A lamp carrier turns by 180 degrees in a window of a round column, showing either lamps or a white skin. This part closes each end of it and holds the pivot. The same piece should serve top and bottom, turned over.

From the pivot's axis, with y toward the skin:
- The column's axis is 187 mm away. The closed carrier follows a radius of 216 mm, including a skin 1.5 mm thick.
- Window: 157 mm wide. Between the carrier's end cap and the window's sill there are 7 mm, of which 3 must stay free while it turns.
- Pivot: a 17 mm spigot 3 mm long, and a flange with three M3 screws on a 25 mm circle.
- Three M4 countersunk tie screws at (±68.5, 3) and (0, 20).
- At 45 mm to one side: a magnet 6 x 3 mm at the top, an M6 stop screw at the bottom. The motor can drive the stop with 3 N m.
- 1,200 a year.

Seven millimetres less the 3 that must stay free leave 4 for the plate, and nothing may stand proud of it near the ends. I laser cut it from 4 mm aluminium 5052 and countersink the tie screws flush, to 8.96 mm.

Its outline is a lens. Both long edges follow the column, so the carrier looks right either way round, and the edge on the skin's side is set back 1.7 mm to make room for the skin. It is 150 mm wide with 4 mm corners. Its farthest point is under 77 mm from the axis, against 78.5 at the window's edge.

One 6.1 mm hole at 45 mm takes either the glued magnet or the stop screw. Turning the plate over puts it on the other side of the pivot. The stop then sees 3 / 0.045 = 67 N. The pivot's M3 threads are cut in the plate, eight turns deep.

The part in build123d (millimetres):

```python
"""End plate."""

import math
from functools import cache
from build123d import *

CLEAR = {3: 3.4, 4: 4.5, 5: 5.5, 6: 6.6}
BOND = 0.1
PIVOT_R = 187
FACE_R = 216
FLAP_HALF = 75
FLAP_T = 1.5
END_PLATE_T = 4
MIRROR_Y = 15
MIRROR_T = 1
BACKBONE = (20, 8)
TIE_X, TIE_Y, TIE_SINK = 68.5, 3, 8.96  # the ties' ISO 10642 heads lie flush, and pass the bay's sill and lintel
TIES = ((-TIE_X, TIE_Y), (TIE_X, TIE_Y), (0, MIRROR_Y + MIRROR_T + BACKBONE[1] / 2))
PIVOT_PCD = 25
PIVOT_BEARING = (17, 30, 7)
FLAG_R = 45
FLAG_MAGNET = 6
FLAG_MAGNET_HOLE = FLAG_MAGNET + BOND


def polar(bearing, r):
    return r * math.sin(math.radians(bearing)), -r * math.cos(math.radians(bearing))


def circle_of(pcd, count, start=0):
    return [polar(start + 360 * k / count, pcd / 2) for k in range(count)]


def circles(points, d, mode=Mode.SUBTRACT):
    """Round holes in the sketch that is being drawn."""
    with Locations(*points):
        Circle(d / 2, mode=mode)


def lens(by=0, back=FLAP_T + 0.2):
    """The section of a carrier inside its flap: both faces follow the column."""
    with BuildSketch() as sketch:
        with Locations((0, PIVOT_R)):
            Circle(FACE_R - by)
        with Locations((0, -PIVOT_R)):
            Circle(FACE_R - back - by, mode=Mode.INTERSECT)
        Rectangle(2 * (FLAP_HALF - by), 100, mode=Mode.INTERSECT)
        fillet(sketch.vertices().filter_by(lambda v: abs(v.X) > 50), 4 - by)
    return sketch.sketch


@cache
def make_end_plate():
    """z = 0 lies on the end cap."""
    with BuildPart() as part:
        with BuildSketch():
            add(lens())
            circles([(0, 0)], PIVOT_BEARING[0] + 0.2)
            circles(circle_of(PIVOT_PCD, 3), 3)
            circles([(FLAG_R, 0)], FLAG_MAGNET_HOLE)
        extrude(amount=END_PLATE_T)
        with Locations(*(Pos(*p, END_PLATE_T) for p in TIES)):
            CounterSinkHole(CLEAR[4] / 2, TIE_SINK / 2, counter_sink_angle=90)
    return part.part


result = make_end_plate()
```
